Limp film leaves a knife and has to be carried along the underside of a vacuum pad by air. Needed is the pipe that blows it, 12 a year. It stands out from a 10 mm plate, whose front face is the datum. The plate has an M6 thread right through, and behind it sits an elbow with an M6 thread 8 mm deep, which brings air at 0.3 bar. In front, the pipe lies in a slot 7 mm wide that ends 88 mm from the datum, after passing a 6.6 mm hole. The air must leave sideways through three windows of 3.2 mm in a blade, 39, 49 and 59 mm from the datum. It should blow 20 degrees above the horizontal, and that angle is set during assembly.

A 6 mm tube fits the slot and the hole, and takes the M6 thread straight on its outside. So I start from drawn stainless tube with a 3 mm bore, 90 mm long. Seventeen millimetres go into plate and elbow, and 73 mm stand in front, inside the slot's 88.

Three jets of 1.2 mm are drilled in one line at the windows' spacing. Together they have 3.4 mm², about half of the bore's 7.1 mm², so the last jet gets nearly the pressure of the first. Each is much smaller than its window, which leaves room for error in aim.

The pipe is aimed by turning it in the plate's thread, and the elbow then locks it from behind like a second nut.

The front end is tapped M4 for a short set screw as a plug. It stays within the tube's outline and can be taken out to clean the bore.

The part in CadQuery (millimetres):

```python
"""Air pipe. It is drawn from its plugged front end at the origin, with Z along the tube toward the plate, whose front face (the datum) is at z = 73; the jets point along X.
FILM_Y and the Y of PIPE_AT are measured from the datum, negative toward the front."""

import cadquery as cq

PITCH = {3: 0.5, 4: 0.7, 5: 0.8, 6: 1, 8: 1.25}
FILM_Y = -49
PIPE_AT = cq.Vector(41, -73, 20.5)
PIPE_LENGTH = 90
PIPE_HOLES = [FILM_Y - PIPE_AT.y + 10 * k for k in (-1, 0, 1)]


def tap(body, m, depth):
    """A blind thread, drilled two pitches deeper."""
    thread = cq.Workplane("XY").circle(m / 2).extrude(depth)
    core = cq.Workplane("XY").circle(round(m - PITCH[m], 1) / 2).extrude(depth + 2 * PITCH[m])
    return body.cut(thread).cut(core)


# Its jets carry the limp film from the knife along the pad; it is turned to aim, and locked by its elbow
pipe = cq.Workplane("XY").circle(6 / 2).circle(3 / 2).extrude(PIPE_LENGTH)
pipe = tap(pipe, 4, 7.5)
jets = cq.Workplane("YZ").pushPoints([(0, z) for z in PIPE_HOLES]).circle(1.2 / 2).extrude(4)

result = pipe.cut(jets)
```
